- Function: clamp the outer ring of a spindle bearing into its casting and carry the spindle's front seal. Each tilting rotary table has two such bearings, so 600 a year.
- Datum: the outward face of the bearing's outer ring; distances run outward.
- Bearing: 150 mm outside; at the datum face its outer ring reaches in to 124 mm.
- Casting: 150 mm bore up to 13 mm, then a recess 191 mm across from 13 to 17 mm.
- Spindle: 110 mm across up to 20.6 mm, then tapering to 104.6 mm at 26 mm; turning at up to 33 rpm. Lip seal 110 × 130 × 12 with dust lip.
- Room: a plate that turns with the spindle begins at 26 mm.
- Load: tipping moment on the bearing, up to 350 N m.
- Oil inside, flood coolant and chips outside; neither may pass round the ring.

The ring must press on the bearing, not on the casting. Its spigot is therefore 13.5 mm long where the casting's seat is 13 mm away, and the 0.5 mm gap under the flange lets the screws clamp the bearing. The spigot's bore is 134 mm, so it touches only the outer ring.

Twelve M5 screws on a 177 mm circle share the tipping moment: the most loaded takes 4 × 350/(12 × 0.177) = 660 N. Their heads stand 1 mm above the ring and end at 25 mm, still clear of the turning plate.

The ring is turned from C45, with spigot and seal seat in one chucking, so the lip runs true to the bearing bore. The 130 mm seat is 14 mm deep for the 12 mm seal. In front of it a rim closes to 112 mm, 1.5 to 2.5 mm from the spindle's taper, and keeps coarse chips off the seal; fine ones are left to its dust lip. An O-ring groove round the spigot seals the 150 mm bore.

The part in OpenSCAD (millimetres):

```openscad
// Flange ring. z runs outward along the spindle; the bearing's outward face, the datum, is at z = 45.

$fn = 96;

EDGE = 0.5;
SPIGOT_PLAY = 0.04;
NIP = 0.5;  // gap between flange and casting, so that the screws clamp the bearing's outer ring
STATIC_GROOVE = 1.95;
GROOVE_WIDTH = 3.15;
HEAD_D = 110;
BEARING_OD = 150;
BEARING_HIGH = 45;
RING_D = 190;
RING_FLOOR = 58;
RING_TOP = 69;
RING_SEAL = 66;
eps = 0.01;

// Half section of the ring, with a chamfer at each outer corner.
module section() {
    spigot = (BEARING_OD - SPIGOT_PLAY) / 2;
    under = RING_FLOOR + NIP;
    rim = RING_D / 2;
    mouth = (HEAD_D + 2) / 2;

    difference() {
        polygon([
            [spigot - EDGE, BEARING_HIGH], [spigot, BEARING_HIGH + EDGE],
            [spigot, under],
            [rim - EDGE, under], [rim, under + EDGE],
            [rim, RING_TOP - EDGE], [rim - EDGE, RING_TOP],
            [mouth + EDGE, RING_TOP], [mouth, RING_TOP - EDGE],
            [mouth, RING_SEAL + EDGE], [mouth + EDGE, RING_SEAL],
            [130 / 2, RING_SEAL],
            [130 / 2, 52 + EDGE], [130 / 2 + EDGE, 52],
            [134 / 2, 52],
            [134 / 2, BEARING_HIGH + EDGE], [134 / 2 + EDGE, BEARING_HIGH]
        ]);
        translate([BEARING_OD / 2, 53])
            square([2 * STATIC_GROOVE, GROOVE_WIDTH], center = true);
    }
}

module ring_holes() {
    for (k = [0 : 11])
        rotate([0, 0, 15 + 360 * k / 12])
            translate([177 / 2, 0, 0]) {
                translate([0, 0, RING_FLOOR])
                    cylinder(d = 5.5, h = RING_TOP - RING_FLOOR);
                translate([0, 0, RING_TOP - 4])
                    cylinder(d = 10, h = 4 + eps);
            }
}

difference() {
    rotate_extrude($fn = 360) section();
    ring_holes();
}
```
